- Sucks a small toy against a wall: 800 Pa at about 1.5 l/s.
- Datum: the fan's axis; heights above the wall.
- Air enters through a 17 mm inlet in the floor, whose top is at 3.4 mm, and leaves outward.
- A shroud covers it: roof at 9.0 mm, side wall 29 mm across inside, reaching down to 7.5 mm.
- Motor shaft: 1.0 mm, knurled, coming down from the roof to 4.8 mm. It gives 1 mN m at 35,000 rpm, and turns anticlockwise seen from above.
- The motor above sheds 1.9 W, and needs about 0.2 l/s of air drawn down past it through openings in the roof round the shaft.
- No other bearing supports it, so it must run true.
- Room air with some dust; 100,000 a year.

Pressure comes from tip speed. At 28 mm and 35,000 rpm the tip runs at 51 m/s, for which I estimate 1,000 Pa with the inlet shut. That also leaves 0.5 mm to the shroud's wall.

Nine backward-curved blades, 3.3 mm high and about 0.9 mm thick, hang from a 1.0 mm disc and clear the floor by 0.5 mm. Since they hang on one side, their pull at speed cups the disc upward, so I leave 0.8 mm under the roof. Blade and hub roots are rounded by 0.45 mm against cracks.

Three 2 mm holes round the hub let the suction draw the motor's cooling air through the disc.

The hub's bore is 0.08 mm tight on the shaft and blind, so the shaft's end sets the height. I mould it in acetal, light and tough, and gate it close beside the bore so that it fills evenly and stays balanced. All of it draws along the axis.

The part in CadQuery (millimetres):

```python
"""Impeller. Backward-curved blades hang from a disc, and run just clear of the chassis floor. The blind bore stops on the shaft's end; the holes round the hub draw the motor's cooling air."""

from math import cos, radians, sin
import cadquery as cq

ROOT_R = 0.45  # where a wall, rib or blade stands on a floor
PRESS = 0.08
CAP_T = 0.8
SHAFT_D = 1.0
FAN_SHAFT_L = 5.0
IMPELLER_D, INLET_D, BLADES, BLADE_T, BLADE_H, BLADE_SWEEP, IMPELLER_T, IMPELLER_TOP = 28.0, 17.0, 9, 0.9, 3.3, 32, 1.0, 8.2  # at speed the blades cup the disc toward the shroud, so it has room above
SHROUD_Z = 9.0
SHROUD_T = 0.8
BLEED_HOLES = 3
BLEED_D = 2.0
BLEED_AT = 3.9


def polar(r, angle):
    return r * cos(radians(angle)), r * sin(radians(angle))


FAN_MOTOR_Z = SHROUD_Z + SHROUD_T

under, inner, outer, shaft_end = IMPELLER_TOP - IMPELLER_T, INLET_D / 2 - 1, IMPELLER_D / 2 - 0.7, FAN_MOTOR_Z - FAN_SHAFT_L
hub_h = under - shaft_end + CAP_T

sections = [
    cq.Workplane("XY", origin=(0, 0, z))
    .moveTo(*polar(inner, 0))
    .threePointArc(polar((inner + outer) / 2, -0.6 * BLADE_SWEEP), polar(outer, -BLADE_SWEEP))
    .offset2D(t / 2)
    .val()
    for z, t in ((under, BLADE_T + 0.1), (under - BLADE_H, BLADE_T - 0.04))
]
blade = cq.Workplane(obj=cq.Solid.makeLoft(sections))

part = (
    cq.Workplane("XY", origin=(0, 0, under))
    .circle(IMPELLER_D / 2 + 1)
    .extrude(IMPELLER_T)
    .union(cq.Workplane(obj=cq.Solid.makeCone(1.3, 1.8, hub_h, cq.Vector(0, 0, under - hub_h))))
)
for k in range(BLADES):
    part = part.union(blade.rotate((0, 0, 0), (0, 0, 1), 360 * k / BLADES))

# The edges round all that hangs from the disc
reach = IMPELLER_D / 2 + 0.5
roots = cq.selectors.BoxSelector((-reach, -reach, under - 0.1), (reach, reach, under + 0.1), boundingbox=True)
part = part.edges(roots).fillet(ROOT_R)
part = part.intersect(cq.Workplane("XY").circle(IMPELLER_D / 2).extrude(IMPELLER_TOP + 1))  # the rounded roots run out at the rim

# The shaft's bore, with a lead-in
top = cq.Workplane("XY", origin=(0, 0, IMPELLER_TOP))
part = part.cut(top.circle((SHAFT_D - PRESS) / 2).extrude(shaft_end - IMPELLER_TOP))
part = part.faces(">Z").edges(cq.selectors.RadiusNthSelector(0)).chamfer(0.2)

part = part.cut(
    cq.Workplane("XY", origin=(0, 0, under))
    .polarArray(BLEED_AT, 180 / BLEED_HOLES, 360, BLEED_HOLES)
    .circle(BLEED_D / 2)
    .extrude(IMPELLER_T)
)

result = part
```
